This housing carries a screw's thrust, 7.9 kN either way, to two pivot pins. Heights start at its lower face, in a 128 mm recess, held from below by six M6 screws on a 116 mm circle with a 6 mm dowel between two, opposite the finger.

Inside, upwards: M100x2 ring, 1–13; disc springs, 90 across, 13–31; washer, 90 x 4, resting on the housing at 35; seat, 83.9 across, 35–73, sliding 6 mm each way; then washer, springs and ring mirrored, up to 107. Above, a 70 mm tube hangs down to 109, and a flange of 114 bore sits at 167.

The 25 mm pins are at height 38; their 36 mm collars seat 61.5 from the axis, and 5 mm stubs reach further in. Square to them, a 7.8 mm finger leaves the seat at 41; a switch box is sealed round it by two M5 screws 17 above and below. The bearings need grease, the tube air. A motor limits the radius to 65. Outdoors; 300 a year.

Everything inside is round and on one axis, so I turn it from hollow S355 bar, which also welds well to the pins and flange.

The seat slides in an 84 mm land. Its two ends are the washers' shoulders, 38 mm apart. Beyond them, 91 mm bores guide the springs, and further shoulders stop the threaded rings, which fixes the preload without measuring. The upper bore opens to 108 mm so the upper ring can pass.

Outside it is 127.9 mm. Stress does not set the wall: 7,900 N on 4,915 mm² behind the ring thread is 1.6 MPa. The M6 holes do, as they must fit between that thread and the outside. The pin sockets are 5.5 mm deep.

An 8 x 21 mm slot guides the finger sideways and leaves its travel free. A flat 63 mm from the axis takes the switch box's seal. Two M10x1 holes serve a breather and a grease nipple. The seat's bore is finished after welding, which would distort it.

The model, in CadQuery:

```python
"""Barrel. From the lower end, and mirrored under the wide upper bore: a ring's thread and shoulder, then the bore that guides a spring stack.
The seat slides in the land between.

The part's lower face is z = 0. The heights set below count from the product's floor, BARREL_Z = 67 mm lower.
"""

import math
import cadquery as cq

FLOAT = 6  # travel of the overload seat each way
RUN = 0.1
PITCH = {3: 0.5, 4: 0.7, 5: 0.8, 6: 1, 8: 1.25, 10: 1.5, 12: 1.75}
TAP_DRILL = {3: 2.5, 4: 3.3, 5: 4.2, 6: 5, 8: 6.8, 10: 8.5}
DECK_Z = 70
BARREL_RECESS = 3
DOWEL_DEPTH = 12
BARREL_D, BARREL_Z, BARREL_TOP = 128, DECK_Z - BARREL_RECESS, 234
SEAT_D, UPPER_BORE = 84, 108
RING_THREAD = 100
RING_Z = 68
RING_T = 12
RELIEF = 4.15  # behind a thread of pitch 2
REGISTER_D = 114
REGISTER_L = 3
FOOT_PCD, FOOT_START, FOOT_THREAD, FOOT_DOWEL = 116, 30, 15, (58, 0)  # six M6 and a dowel under the barrel
TRUNNION_Z = 105
TRUNNION_D = 25
TRUNNION_COLLAR_D = 36
TRUNNION_Y, TRUNNION_SOCKET = 61.5, 5  # spot face and socket
BREATHER_AZ, BREATHER_Z = 125, 215  # at the back, under the flange; the rod draws 0.6 litres a stroke
DISC_D = 90
DISC_H = 4.5
DISCS = 4
STACK_H, STACK_BORE = DISCS * DISC_H, DISC_D + 1
THRUST_T = 4
TAPER_T = 16.25
CUP_W = 13
CUP_SPACING = 5.5
CUP_RECESS = TAPER_T - CUP_W  # the cones end flush with the land, so the thrust washers stay clear of the cages (DIN 5418)
LOWER_STACK_Z = RING_Z + RING_T
LAND_Z, LAND_L = LOWER_STACK_Z + STACK_H + THRUST_T, 2 * (CUP_RECESS + CUP_W) + CUP_SPACING  # the barrel's bore for the seat
LAND_MID = LAND_Z + LAND_L / 2
FINGER_Z = 108
FINGER_D = 8
SADDLE_FLAT, SADDLE_W, SADDLE_H = -63, 22, 50  # flat on the barrel for the switch box's seal
BOX_SCREW_Z = (FINGER_Z - 17, FINGER_Z + 17)
BOX_THREAD = 7.5


def radial(azimuth, r, z):
    """A place at radius r whose Z points away from the axis."""
    a = math.radians(azimuth)
    x, y = math.cos(a), math.sin(a)
    return cq.Plane(origin=(r * x, r * y, z), xDir=(0, 0, -1), normal=(x, y, 0))


def section(*corners):
    """Half section of a round piece, from corners (diameter, z) or (diameter, z, chamfer)."""
    points = []
    for k, (d, z, *chamfered) in enumerate(corners):
        here = cq.Vector(d / 2, z)
        beside = [cq.Vector(c[0] / 2, c[1]) for c in (corners[k - 1], corners[(k + 1) % len(corners)])]
        points += [here + (p - here).normalized() * chamfered[0] for p in beside] if chamfered else [here]
    return cq.Workplane("XZ").polyline(points).close()


def drill_depth(d, thread):
    return thread + 3 * PITCH[d]


def tapped(d, thread):
    """What a blind tapped hole takes away, from z = 0 down."""
    core, deep = TAP_DRILL[d], drill_depth(d, thread)
    half = section((0, 0), (d, 0), (d, -thread), (core, -thread), (core, -deep), (0, -deep - 0.3 * core))
    return half.revolve(360, (0, 0, 0), (0, 1, 0))


d, top, mid = BARREL_D - RUN, BARREL_TOP - BARREL_Z, LAND_MID - BARREL_Z
land, shoulder = LAND_Z - BARREL_Z, LOWER_STACK_Z - BARREL_Z
lower = [(SEAT_D, land, 0.5), (STACK_BORE, land), (STACK_BORE, shoulder, 0.5), (RING_THREAD + 0.5, shoulder),
         (RING_THREAD + 0.5, shoulder - RELIEF), (RING_THREAD, shoulder - RELIEF), (RING_THREAD, 0)]
upper = [(c[0], 2 * mid - c[1], *c[2:]) for c in reversed(lower)]
barrel = section((d, 0, 0.5), (d, top), (REGISTER_D - RUN, top), (REGISTER_D - RUN, top + REGISTER_L, 0.5),
                 (UPPER_BORE, top + REGISTER_L), (UPPER_BORE, 2 * mid), *upper, *lower).revolve(360, (0, 0, 0), (0, 1, 0))

for azimuth in (90, 270):
    place = radial(azimuth, TRUNNION_Y, TRUNNION_Z - BARREL_Z)
    barrel = barrel.cut(cq.Workplane(place).circle(TRUNNION_COLLAR_D / 2 + 0.5).extrude(5))
    barrel = barrel.cut(cq.Workplane(place).circle(TRUNNION_D / 2).extrude(-(TRUNNION_SOCKET + 0.5)))

# guides the finger
barrel = barrel.cut(
    cq.Workplane("YZ", origin=(-BARREL_D / 2, 0, FINGER_Z - BARREL_Z))
    .slot2D(2 * FLOAT + 1 + FINGER_D, FINGER_D, 90)
    .extrude(BARREL_D / 4)
)

# seat of the saddle gasket
barrel = barrel.cut(
    cq.Workplane(radial(180, -SADDLE_FLAT, FINGER_Z - BARREL_Z)).rect(SADDLE_H + 2, 2 * SADDLE_W).extrude(2)
)
for z in BOX_SCREW_Z:
    barrel = barrel.cut(tapped(5, BOX_THREAD).val().moved(radial(180, -SADDLE_FLAT, z - BARREL_Z).location))

for z in (BREATHER_Z, LAND_MID):  # breather; the bearings' nipple
    barrel = barrel.cut(
        cq.Workplane(radial(BREATHER_AZ, BARREL_D / 2, z - BARREL_Z)).circle(5).extrude(-BARREL_D / 4)  # M10x1
    )

foot_hole = tapped(6, FOOT_THREAD).rotate((0, 0, 0), (1, 0, 0), 180).val()
barrel = barrel.cut(
    cq.Workplane("XY").polarArray(FOOT_PCD / 2, FOOT_START, 360, 6).eachpoint(lambda loc: foot_hole.moved(loc))
)
barrel = barrel.cut(cq.Workplane("XY").center(*FOOT_DOWEL).circle(3).extrude(DOWEL_DEPTH))

result = barrel
```
